Each of two sprung trowel arms on a rotating carrier swings on one pin. Twelve pins are needed a year.

- The pin stands on a carrier bar, 10 mm thick, with an M10 thread and a self-locking M10 nut behind it.
- The arm's block is 35 mm wide. Its middle lies 52 mm in front of the bar's face, and it turns on two bushes, 14 mm bore and 15 long.
- A 24 mm washer and a self-locking M8 nut, together 11.2 mm high, keep the block on. It must still swing freely when the nut is tight.
- The spring pulls with 120 N at the block's middle. A snagged blade adds up to 250 N, acting anywhere from 89 mm in front of the bar's face to 71 mm behind it.
- Mortar splash and daily washing.

The block has to stand off the bar, so the pin is a 22 mm post, 34.5 mm long, with a 14 mm journal on top. One turned piece does both jobs and needs no loose spacer.

The journal is 35.4 mm long for a 35 mm block. The washer tightens on the journal's end and leaves the arm 0.4 mm of play.

At the journal's root the worst snag is at the blade's rear edge: 250 × 105.5 + 120 × 17.5 = 28.5 N m, or 107 MPa. At the bar a snag at the front edge gives 28.5 N m too. The post's 22 mm shoulder takes that by its preload. It seats on a ring of 21 mm outside and 10 mm inside, which stays closed all round while the moment is below the preload times (21² + 10²) / (8 × 21) = 3.2 mm: it needs 28.5 / 0.0032 = 8.9 kN. With the post screwed home, 30 N m on the M10 nut gives about 15 kN, and still 10 kN if the nut's locking ring takes 10 N m of it. A groove of 8 mm lets the thread finish short of the shoulder, so that this seats flat. The preload works on that small section, with 300 MPa at 15 kN, hence 42CrMo4, zinc plated.

Two flats, 19 mm across, hold the post while the nuts are turned.

The part in OpenSCAD (millimetres):

```openscad
// Pivot pin.

$fn = 96;

DISC_Y = -258;
BAR_T = 10;
ARM_Y = -320;
BLOCK_T = 35;
PIN_D = 14;
PIN_POST_D = 22;

// Corners [radius, z] of a turned section, from rows of [diameter, z] or [diameter, z, chamfer].
function chamfered(profile) =
    let (n = len(profile), points = [for (row = profile) [row[0] / 2, row[1]]])
    [for (k = [0 : n - 1])
        let (p = points[k], c = profile[k][2])
        each len(profile[k]) > 2
            ? [for (q = [points[(k + n - 1) % n], points[(k + 1) % n]]) p + c * (q - p) / norm(q - p)]
            : [p]];

// Half section of a turned piece, to revolve about Z.
module section(profile) {
    polygon(chamfered(profile));
}

BAR_FACE_Y = DISC_Y - BAR_T;
POST_L = BAR_FACE_Y - ARM_Y - BLOCK_T / 2;
PIN_TOP = POST_L + BLOCK_T + 0.4;
PIN_STUD = 24;
PIN_END = 14;
PIN_RELIEF = [[10, -2.5], [8, -2.5], [8, 0]];
PIVOT_PIN = [
    [0, -PIN_STUD],
    [10, -PIN_STUD, 1],
    each PIN_RELIEF,
    [PIN_POST_D, 0, 0.5],
    [PIN_POST_D, POST_L, 0.5],
    [PIN_D - 0.04, POST_L],
    [PIN_D - 0.04, PIN_TOP, 0.5],
    [8, PIN_TOP],
    [8, PIN_TOP + PIN_END, 0.8],
    [0, PIN_TOP + PIN_END]
];
POST_FLATS = [19, 12, POST_L / 2];  // for a spanner: across, length, middle

module pin() {
    difference() {
        rotate_extrude() section(PIVOT_PIN);
        for (s = [-1, 1])
            translate([0, s * (POST_FLATS[0] + PIN_POST_D) / 2, POST_FLATS[2]])
                cube([PIN_POST_D, PIN_POST_D, POST_FLATS[1]], center = true);
    }
}

pin();
```
